A turns-counting dial needs a lid that protects its gears and shows its two scales. All heights are from the panel.

- It fits over a base 44.6 mm across, whose rim is 5.6 mm high.
- A knob's scale skirt, 15.4 mm in radius, turns above 10.9 mm. The lid must give it a zero mark.
- A counting ring lies beneath: a cone from 21 mm radius at 7.5 mm up to 17.7 mm radius at 8.9 mm. One mark at a time must be seen, on the same side as the zero mark.
- On that side a pinion's teeth reach 15.7 mm from the axis and 10.6 mm high.
- Opposite, a brake lever comes out. It is 4 mm wide, its top is at 2.8 mm, and it swings 30° each way about a pivot 14 mm from the axis. From 10.8 mm beyond the pivot it carries a grip, as wide and 5.8 mm high, which stays outside the lid.
- 3,000 a year.

The lid carries no load and is all skin, so I draw it from 0.6 mm aluminium. 3003 draws well.

It is 46 mm across, which leaves 0.1 mm all round over the base for glue. Its shoulder slopes like the counting ring and stays about half a millimetre above it. A window 3 by 5 mm, centred 19.2 mm out, shows the ring.

The top lies at 10.7 mm, lower than the scale skirt. But the pinion's teeth stand higher than its underside, so the middle is open: a 32 mm hole passes them with 0.3 mm to spare. A 1 mm notch in the hole's edge, in line with the window, is the index for both scales.

For the lever there is a slot 15 mm wide and 3.1 mm high. At full swing the lever's edge is 6.9 mm off centre, against 7.5. The grip's nearest corner is then 23.46 mm from the axis, which clears the lid's 23 by just under half a millimetre. All holes are pierced after drawing, so they keep their shape.

The model, in FreeCAD:

```python
"""Dial cover."""

import math

import FreeCAD as App
import Part
from FreeCAD import Vector

COVER_D, COVER_T, COVER_RIM_H, COVER_H, COVER_CROWN_D, COVER_R = 46, 0.6, 7.7, 10.7, 33.5, 1.5
COVER_HOLE, COVER_SLOT_W, COVER_SLOT_H = 32, 15, 3.1  # the hole clears the pinion's long teeth
WINDOW_R, WINDOW_L, WINDOW_W, INDEX_D = 19.2, 3, 5, 1


def cover_shell():
    """A deep-drawn shell, its inner and outer bends about the same centres."""
    slope = math.atan2(COVER_H - COVER_RIM_H, (COVER_D - COVER_CROWN_D) / 2)
    normal = math.pi / 2 - slope  # direction square to the sloping wall
    rim = Vector(COVER_D / 2 - COVER_R, 0, COVER_RIM_H - COVER_R * math.tan(normal / 2))
    crown = Vector(COVER_CROWN_D / 2 - COVER_R * math.tan(slope / 2), 0, COVER_H - COVER_R)

    def skin(radius):
        """One side of the sheet, rim first."""

        def on_bend(centre, angle):
            return centre + Vector(radius * math.cos(angle), 0, radius * math.sin(angle))

        a, b, c = [on_bend(rim, t) for t in (0, normal / 2, normal)]
        d, e, f = [on_bend(crown, t) for t in (normal, (normal + math.pi / 2) / 2, math.pi / 2)]
        start, end = Vector(a.x, 0, 0), Vector(0, 0, f.z)
        edges = [
            Part.makeLine(start, a),
            Part.Arc(a, b, c).toShape(),
            Part.makeLine(c, d),
            Part.Arc(d, e, f).toShape(),
            Part.makeLine(f, end),
        ]
        return edges, start, end

    outside, outer_start, outer_end = skin(COVER_R)
    inside, inner_start, inner_end = skin(COVER_R - COVER_T)
    axis_end = Part.makeLine(outer_end, inner_end)
    rim_end = Part.makeLine(inner_start, outer_start)
    profile = Part.Wire(outside + [axis_end] + inside[::-1] + [rim_end])
    return Part.Face(profile).revolve(Vector(0, 0, 0), Vector(0, 0, 1), 360)


cover = cover_shell()

hole = Part.makeCylinder(COVER_HOLE / 2, 2 * COVER_H)
# index for both scales
index = Part.makeCylinder(INDEX_D / 2, 2 * COVER_H, Vector(-COVER_HOLE / 2, 0, 0))
window = Part.makeBox(WINDOW_L, WINDOW_W, 2 * COVER_H, Vector(-WINDOW_R - WINDOW_L / 2, -WINDOW_W / 2, 0))
window = window.makeFillet(COVER_T, [e for e in window.Edges if e.BoundBox.ZLength > COVER_H])
slot = Part.makeBox(
    COVER_SLOT_W, COVER_SLOT_W, COVER_SLOT_H, Vector(COVER_D / 2 - COVER_SLOT_W / 2, -COVER_SLOT_W / 2, 0)
)

for tool in (hole, index, window, slot):
    cover = cover.cut(tool)

result = cover.removeSplitter()
Part.show(result)
```
